A ring with a degree scale turns with the spindle of a dividing head, so that angles between the fixed steps can be set by eye. It also has to cover the joint between spindle and housing, because coolant and chips fall on it.

Take the rear face of the spindle's flange as datum; the flange is 210 mm across. Behind it the spindle has a seat 175.92 mm across and 9 mm long. There the housing begins with a fixed lip, 175.5 mm across, which runs back to the housing's front face at 14 mm.

A vernier lies level with that face, its top at 107 mm radius. It reads in steps of 5 minutes of arc against whole degrees, and its lines start at its front edge.

The ring must be set to zero at assembly, at any angle on the spindle. It turns at hand speed and carries no load. Yearly need: 600.

One ring does two jobs here: scale and splash cover. It is 13.8 mm long in the 14 mm between flange and housing, so it overlaps the fixed lip by 4.8 mm and still clears the housing by 0.2 mm. The 176 mm bore slides on the spindle's seat and leaves 0.25 mm round the lip.

The outside is 214 mm across, level with the vernier. A 5 minute step is 107 × 5 / 3,438 = 0.156 mm there, so the 360 lines are cut only 0.14 mm wide. They start at the rear edge, which has no chamfer, so that they run right up to the vernier's. Every fifth line is 5 mm long, the others 3 mm.

Figures stand every 10°, from 0 to 350. Without them no line would be marked as zero, and angles would have to be counted off line by line. They are 3 mm high, in plain square strokes 0.3 mm wide, and stand 6 to 9 mm from the rear edge, 1 mm clear of the long lines. They read upright with the flange above.

Three M5 threads for set screws hold the ring at any angle, as zeroing needs. They stand 9 mm from the rear edge, which puts them near the middle of the 9 mm seat. On a figure's line they would cut through the figure, so each stands midway between two, 5° or 9.3 mm from either. The widest figures reach 3.3 mm to the side and the thread 2.5 mm, which leaves 3.5 mm between them.

It is turned from C45, engraved, and chromed against coolant.

The model, in build123d:

```python
"""Degree ring. z = 0 is its rear edge; z points to the flange, whose rear face, the datum, is at z = 13.8."""

from math import cos, radians, sin
from build123d import *

SEAT_D = 176
RING_D, RING_T = 214, 13.8
RING_SCREWS = (35, 155, 275)  # midway between figures
RING_SCREW_Z = 9
TICK_VEE, TICK_DEPTH, TICK_SHORT, TICK_LONG = 60, 0.12, 3, 5  # lines 0.14 wide, under one step of the vernier
FIGURE_H, FIGURE_LINE, FIGURE_Z = 3, 0.3, 7.5  # height, width of the strokes, middle
FIGURE_ZERO, FIGURE_EVERY, FIGURE_STEP = 90, 10, 1.3  # degrees: 0 is drawn at the vernier; the step is from digit to digit
STROKES = {  # middle, width and height, in halves of a digit's height: a is the top, b to f follow clockwise, g is the middle bar
    "a": (0, 1, 1, 0), "b": (0.5, 0.5, 0, 1), "c": (0.5, -0.5, 0, 1), "d": (0, -1, 1, 0),
    "e": (-0.5, -0.5, 0, 1), "f": (-0.5, 0.5, 0, 1), "g": (0, 0, 1, 0),
}
DIGITS = ("abcdef", "bc", "abdeg", "abcdg", "bcfg", "acdfg", "acdefg", "abc", "abcdefg", "abcdfg")  # 0 to 9
HIGH = (Align.CENTER, Align.CENTER, Align.MAX)


def polar(radius, angle, centre=(0, 0)):
    return centre[0] + radius * cos(radians(angle)), centre[1] + radius * sin(radians(angle))


def radial(angle, radius, z):
    """A place whose z points away from the axis and whose y points to the front."""
    return Plane((*polar(radius, angle), z), (*polar(1, angle + 90), 0), (*polar(1, angle), 0)).location


def chamfered(points):
    """The corners (r, z) of a turned section; a third number is a chamfer."""
    corners = []
    for before, (r, z, *size), after in zip(points[-1:] + points, points, points[1:] + points[:1]):
        for other in (before, after) if size else ():
            corners.append(tuple(Vector(r, z) + Vector(other[0] - r, other[1] - z).normalized() * size[0])[:2])
        corners += [] if size else [(r, z)]
    return corners


def turned(points):
    with BuildPart() as body:
        with BuildSketch(Plane.XZ):
            Polygon(*chamfered(points), align=None)
        revolve()
    return body.part


def blind_hole(d, depth):
    Cylinder(d / 2, depth, align=HIGH, mode=Mode.SUBTRACT)


RING = [(SEAT_D / 2, 0, 0.5), (RING_D / 2, 0), (RING_D / 2, RING_T, 1), (SEAT_D / 2, RING_T, 0.5)]
TICK_R = RING_D / 2 - TICK_DEPTH


def tick():
    """The vee of an engraved line, on +x."""
    with BuildSketch() as vee:
        Polygon((TICK_R, 0), *[polar(0.5, side * TICK_VEE / 2, (TICK_R, 0)) for side in (-1, 1)], align=None)
    return vee.sketch


def engraved_digit(strokes):
    """What is cut away for one digit, as deep as the lines; z = 0 is the ring's outside, y points to the flange."""
    half = (FIGURE_H - FIGURE_LINE) / 2
    with BuildPart() as digit:
        for x, y, width, height in [STROKES[stroke] for stroke in strokes]:
            with Locations((x * half, y * half)):
                Box(width * half + FIGURE_LINE, height * half + FIGURE_LINE, 2 * TICK_DEPTH)
    return digit.part


def digit_place(angle, k):
    """The place of the k-th digit of an angle's figure, which is centred on the angle's line."""
    return radial(FIGURE_ZERO + angle + (k - (len(str(angle)) - 1) / 2) * FIGURE_STEP, RING_D / 2, FIGURE_Z)


short, long = (extrude(tick(), length) for length in (TICK_SHORT, TICK_LONG))
digits = [engraved_digit(strokes) for strokes in DIGITS]
figures = [digit_place(angle, k) * digits[int(digit)] for angle in range(0, 360, FIGURE_EVERY) for k, digit in enumerate(str(angle))]
with BuildPart() as ring:
    add(turned(RING))
    with Locations(*[radial(angle, RING_D / 2, RING_SCREW_Z) for angle in RING_SCREWS]):
        blind_hole(5, (RING_D - SEAT_D) / 2 + 1)
    add([Rot(Z=angle) * (short if angle % 5 else long) for angle in range(360)], mode=Mode.SUBTRACT)
    add(figures, mode=Mode.SUBTRACT)

result = ring.part
```
